- When the operator lets go of a hanging control arm, it swings back toward the belly. This part catches it.
- Datum: a point on the flat front of a belly pad's wing; z points away from the pad, y is up.
- The pad has two M4 threads, 5 deep, at y ±17.5. Its flat face is 68 high; the next holes are 23 mm to one side.
- The forearm's back hangs 56 mm out along z, and is solid from y = -9 to y = 10. Catch it before it has moved 20 mm.
- It arrives at about 28° to z.
- Load: 0.47 kg of arm at 3 g, about 14 N.
- Quantity: 400 a year, two per product.

The part is a short post on a foot. The load is only 14 N, so powder-printed nylon is enough, laid on its side so that the layers run along the post.

The prong reaches 42 mm, which leaves the hanging arm free and stops it after 10 to 14 mm of swing. It is 13 mm high, inside the band where the forearm is solid, and 9 mm wide. Even if all 14 N pushed sideways at its tip, the moment where it leaves the block is 14 x 21 = 294 N mm, about 2 MPa. A 12 x 19 mm block supports its first 21 mm.

The foot is 16 x 52 mm, narrow enough to leave the neighbouring holes free, and long enough for both screws. At 12 mm thick it takes M4 x 16 screws with 4 mm in the thread. Each side of the prong has a shallow flute.

The part in CadQuery (millimetres):

```python
"""Arm rest. z points away from the pad, and y is upright."""

import cadquery as cq

CLEAR = {2: 2.2, 3: 3.4, 4: 4.5}
BRACKET_T = 12
REST_BASE = (16, 52)
REST_BLOCK = (12, 19, 21)
REST_PRONG = (9, 13, 42)
REST_SPOTS = [(0, -17.5), (0, 17.5)]
ON_BASE = (True, True, False)

rest = (
    cq.Workplane("XY")
    .box(*REST_BASE, BRACKET_T, centered=ON_BASE)
    .edges("|Z")
    .fillet(6)
    .faces(">Z")
    .edges()
    .fillet(1.5)
)
for width, height, reach in (REST_BLOCK, REST_PRONG):
    step = (
        cq.Workplane("XY")
        .box(width, height, reach, centered=ON_BASE)
        .edges("|Z")
        .fillet(2)
        .faces(">Z")
        .edges()
        .chamfer(0.8)
    )
    rest = rest.union(step)

# a flute along each side of the prong
flutes = (
    cq.Workplane("XY", origin=(0, 0, REST_BLOCK[2]))
    .pushPoints([(side * REST_PRONG[0] / 2, 0) for side in (-1, 1)])
    .circle(1.2)
    .extrude(REST_PRONG[2])
)
rest = rest.cut(flutes)

rest = rest.faces("<Z").workplane().pushPoints(REST_SPOTS).hole(CLEAR[4])

result = rest
```
